On a laser cutting table, loose slats hold the plate. Design the comb that carries twenty of them and keeps them upright. Heights are from the shop floor, x from the middle of the comb.

The slats are 4 thick, stand 50 apart from x −475 to 475, and have their tips at 728. Where they cross the comb, their lower edge at 648 has a notch 7 wide and 10 deep. The comb stands on two 50 wide tubes and is welded to them, centred at x ±490 with their tops at 597. The next frame begins 525 from the middle.

A full plate with its slats puts about 1.6 kN on the worst comb, spread along it. The beam burns whatever lies close under the sheet, and slag sticks to everything. Slats are changed by hand without tools. We use 1,200 combs a year.

The 7 wide notch in the slats calls for a thin comb, so I take 5 mm S235: 1 mm of play on each side lets slats drop in even with some slag on them. It is a flat laser-cut profile, 1,030 long, left oiled because paint would burn.

Slot floors lie at 658, where the slats' notches come to rest. The slots are 4.8 wide for a 4 mm slat and 32 deep, so a slat can lean about 1.4 degrees and still lifts out by hand. The comb's top stops at 690, 38 below the sheet, to keep it away from the beam.

Strength is checked under the slots, where 61 of height remains. Between the tubes, 1,600 x 980 / 8 = 196,000 N mm on a modulus of 5 x 61² / 6 = 3,100 mm³ gives 63 MPa. That leaves a wide margin for burnt edges and for plates set down hard.

The model, in OpenSCAD:

```openscad
// Slat carrier.

$fn = 96;
eps = 0.01;

function row(count, pitch, middle = 0) =
    [for (k = [0 : count - 1]) middle + pitch * (k - (count - 1) / 2)];

UPPER_Z = 547;
TABLE_Z = 728;
SLAT_T = 4;
SLAT_H = 80;
SLAT_X = row(20, 50);
SLAT_NOTCH = 10;
CARRIER_T = 5;
CARRIER_L = 1030;
CARRIER_TOP = 690;
SLOT_PLAY = 0.8;
FRAME_TUBE = 50;

low = UPPER_Z + FRAME_TUBE;
floor_z = TABLE_Z - SLAT_H + SLAT_NOTCH;
slot_w = SLAT_T + SLOT_PLAY;

module comb() {
    for (x = SLAT_X)
        translate([x - slot_w / 2, floor_z])
            square([slot_w, CARRIER_TOP - floor_z + eps]);
}

rotate([90, 0, 0])
    linear_extrude(height = CARRIER_T, center = true)
        difference() {
            translate([-CARRIER_L / 2, low])
                square([CARRIER_L, CARRIER_TOP - low]);
            comb();
        }
```
